- Removable cover for the service opening in the back of a furnace base. It also lets out the air that cools the electrics.
- Datum: centre of the opening, seen from behind.
- Opening: 730 × 130 mm, in a flat steel wall.
- Wall nuts, M4: 120 and 360 mm to each side, 75 mm above and below.
- Room: a cable gland begins 391 mm to the left and an instrument 404 mm to the right. The wall is flat for 87 mm above and below.
- Earth: an M4 press-in stud, 320 mm right and 20 mm down, takes a bond wire inside.
- Air: it enters the base through 41 cm² of floor slots and must not be throttled here.
- Live terminals lie behind: a test finger 12 mm thick must not enter, and opening must need a tool.
- Carries only its own weight. Indoors, dry.
- Quantity: 60 a year.

Eight screws hold this cover flat against the wall, so it needs no folds of its own. It is 1.21 mm DC01, laser-cut and powder-coated, with the earth stud's seat left bare for contact.

It measures 766 × 166 mm and laps the opening by 18 mm all round. The screws stand 10 mm outside the opening, which leaves 8 mm of sheet beyond their centres. At the left the edge still clears the gland by 8 mm.

Air leaves through 96 upright slots of 40 × 4 mm. Together they open 150 cm², more than three times the inlet, so the floor sets the flow and not this panel. At 4 mm wide they keep out a 12 mm finger.

The slots lie in four fields. The plain strips between the fields tie the sheet together, and the earth stud has solid metal round it beyond the right-hand fields. Its hole is 4 mm, and the screw holes are 4.5 mm.

CAD program (build123d, mm):

```python
"""Back panel."""

from build123d import *

VENT_L, VENT_W, VENT_PITCH = 40, 4, 10
OUTLET_SLOTS, OUTLET_FIELDS = 24, (360, 60)  # in the back panel
HATCH_W = 730
HATCH_H = 130
PANEL_LAP, PANEL_T, PANEL_R, PANEL_EARTH = 18, 1.21, 3, (320, -20)
HATCH_SCREW_PITCH, HATCH_SCREW_EDGE = 240, 10
HATCH_SCREWS = [((k - 1.5) * HATCH_SCREW_PITCH, side * (HATCH_H / 2 + HATCH_SCREW_EDGE)) for k in range(4) for side in (-1, 1)]
M3, M4, M6 = 3, 4, 6
CLEAR = {M3: 3.4, M4: 4.5, M6: 6.6}

with BuildPart() as part:
    with BuildSketch():
        RectangleRounded(HATCH_W + 2 * PANEL_LAP, HATCH_H + 2 * PANEL_LAP, PANEL_R)
        with Locations(*HATCH_SCREWS):
            Circle(CLEAR[M4] / 2, mode=Mode.SUBTRACT)
        with Locations(PANEL_EARTH):
            Circle(M4 / 2, mode=Mode.SUBTRACT)
        with GridLocations(*OUTLET_FIELDS, 2, 2), GridLocations(VENT_PITCH, 0, OUTLET_SLOTS, 1):
            SlotOverall(VENT_L, VENT_W, rotation=90, mode=Mode.SUBTRACT)
    extrude(amount=PANEL_T)

result = part.part
```
